A small sealed float rights a water vane, and this is its rear half, needed 30,000 times a year. Measured from the mid-plane of the vane's 2.4 mm web, which has a 49.4 mm hole: the front half, 48.8 mm across with a 45.2 mm bore, ends in a flat rim 1.3 mm in front, where the two are to be joined for good; its tabs grip the web's front, and this half must bear on the back. A foam disc, 41 mm across and 3 mm thick, lies inside, from 0.5 mm behind the plane. Two tongues in the web, from 64° to 91° and opposite, spring back 0.6 mm as the float is turned in, by 30° clockwise seen from the front. It works 2 m deep in sun and chlorine, and must be heavy enough to leave the vane only about 2 N mm of righting moment.

The joint has to be tight for life, so both halves are ASA and are welded. The wall passes through the web's hole and ends in a flat ring 1.3 mm in front of the mid-plane, which meets the other half's rim. Inside it a 1 mm lip enters the 45.2 mm bore with 0.3 mm a side at its tip and 0.15 mm at its foot, and centres the halves.

A flange of 26.6 mm radius, 1.5 mm thick, bears on the back of the web with 0.1 mm of play, so the float can be turned without rattling. It is cut away over two arcs of 48°, because the tongues need to spring back there.

The floor is 3.5 mm thick. Pressure doesn't ask for that: 0.2 bar on a 21 mm radius gives about 0.5 MPa. The thickness takes up volume that would otherwise lift, and so trims the righting moment. The shallow cup draws straight from a mould parted at the flange.

The part in build123d (millimetres):

```python
"""Float back."""

from math import cos, radians, sin
from build123d import *

VANE_T = 2.4
FLOAT_D = 48.8
FLOAT_WALL, FLOAT_REAR = 3.5, 4  # trim the righting moment to 2 N mm
TAB_ANGLE = 74
TAB_ARC = 22
BAYONET = 30
FLOAT_SEAM, FLOAT_LIP, FLOAT_FLANGE_R = VANE_T / 2 + 0.1, 1, FLOAT_D / 2 + 2.2


def polar(r, angle, centre=(0, 0)):
    return centre[0] + r * cos(radians(angle)), centre[1] + r * sin(radians(angle))


def outline(*points, on=Plane.XZ):
    """A face through points. [through, end] is an arc, and a third number rounds that corner."""
    with BuildSketch() as sketch:
        with BuildLine():
            last = points[0][:2]
            for point in (*points[1:], points[0]):
                if isinstance(point, list):
                    ThreePointArc(last, *point)
                    last = point[1]
                elif point[:2] != last:
                    Line(last, point[:2])
                    last = point[:2]
        make_face()
        for x, y, radius in (p for p in points if len(p) == 3):
            fillet(sketch.vertices().sort_by_distance((x, y, 0))[0], radius)
    face = sketch.face()
    return on * (face if face.normal_at().Z > 0 else -face)


def sector(inner, outer, middle, arc, on=Plane.XY):
    a, b = middle - arc / 2, middle + arc / 2
    return outline(polar(inner, a), polar(outer, a), [polar(outer, middle), polar(outer, b)], polar(inner, b), [polar(inner, middle), polar(inner, a)], on=on)


def level(z):
    return Plane.XY.offset(z)


r, low, flange = FLOAT_D / 2, -FLOAT_REAR, FLOAT_FLANGE_R
with BuildPart() as back:
    revolve(outline((0, low), (r - 0.1, low, 0.8), (r, -FLOAT_SEAM - 1.5), (flange, -FLOAT_SEAM - 1.5), (flange, -FLOAT_SEAM), (r + 0.05, -FLOAT_SEAM), (r, FLOAT_SEAM), (r - 1.95, FLOAT_SEAM),
                    (r - 2.1, FLOAT_SEAM + FLOAT_LIP), (r - FLOAT_WALL + 0.05, FLOAT_SEAM + FLOAT_LIP), (r - FLOAT_WALL - 0.05, low + FLOAT_WALL), (0, low + FLOAT_WALL)), Axis.Z)
    # the flange is relieved where the vane's tongues spring down
    extrude([sector(r + 0.05, flange + 1, TAB_ANGLE - 5 + turn, TAB_ARC + BAYONET - 4, level(-FLOAT_SEAM)) for turn in (0, 180)], -1.5, mode=Mode.SUBTRACT)

result = back.part
```
